Each gearbox of a small two-wheeled robot stands beside a block on a 3 mm plate, and the block alone sets how straight the wheel runs. Heights are from the plate's top.

- Gearbox: flat side against the block, 18.8 mm thick, held by two M3 × 30 screws one above the other at 2.95 and 20.45 mm.
- Plate: two M3 × 8 screws from below, in close 3.1 mm holes 9 mm apart along the robot, centred under the gearbox screws.
- Loads: 0.08 N·m about the wheel's axis, when someone holds the wheel, and 1.4 N upward on the wheel, 36 mm out from the gearbox's flat side and 20.6 mm behind the gearbox screws.
- Wheel direction: within 1 degree.
- Space beside the gearbox: 12 mm, screw ends included, since electronics stand next to it.
- Quantity: 2,000 a year.

An M3 screw measures 2.87 to 2.98 mm over its thread, so 3.1 mm holes 9 mm apart allow up to 0.23/9 rad, about 1.5 degrees. The holes alone miss the 1 degree limit. A jig must hold the block in line with the robot while the foot screws are tightened. If it is true to 0.1 mm over the block's 14.3 mm, it leaves 0.4 degrees, and the limit is met if the block itself is square and stiff. A length of 6061 flat bar gives that without a mould. I saw it from 14.29 × 5 mm bar to 23.4 mm, face the foot, and drill and tap it.

The 5 mm thickness leaves 1 mm of metal either side of the M3 threads in the foot. These are 7 mm deep, and the screws use 5 mm. The wheel's load pulls each with 1.4 × 41/(2 × 2.5) = 11 N; the holding torque, and that load's place 20.6 mm behind the block's middle, add at most (80 + 1.4 × 20.6)/9 = 12 N.

The upper gearbox screw passes a 3.2 mm hole and takes a nut. The lower one lies 2.95 mm above the plate, and an M3 nut needs about 3.2 mm to turn. So that hole is tapped, and the block is its nut.

The part in CadQuery (millimetres):

```python
"""Motor block. Stands on z = 0; the gearbox screws pass along y. The lower hole is tapped M3, since a nut could not turn so near the plate."""

import cadquery as cq

DECK = -11.7
M3_TAP = 2.5
MOUNT_Y = 8.75
MOUNT_D = 3.2
BLOCK_L, BLOCK_T, BLOCK_FOOT_PITCH, BLOCK_THREAD = 14.287, 5, 9, 7  # 9/16 inch bar

block = cq.Workplane("XY").box(BLOCK_L, BLOCK_T, -2 * DECK, centered=(True, True, False))

for z, d in ((-MOUNT_Y, 3), (MOUNT_Y, MOUNT_D)):
    block = block.cut(
        cq.Workplane("XZ").center(0, z - DECK).circle(d / 2).extrude(BLOCK_T, both=True)
    )

for d, depth in ((3, BLOCK_THREAD), (M3_TAP, BLOCK_THREAD + 1.5)):
    block = block.cut(
        cq.Workplane("XY").rarray(BLOCK_FOOT_PITCH, 1, 2, 1).circle(d / 2).extrude(depth)
    )

result = block
```
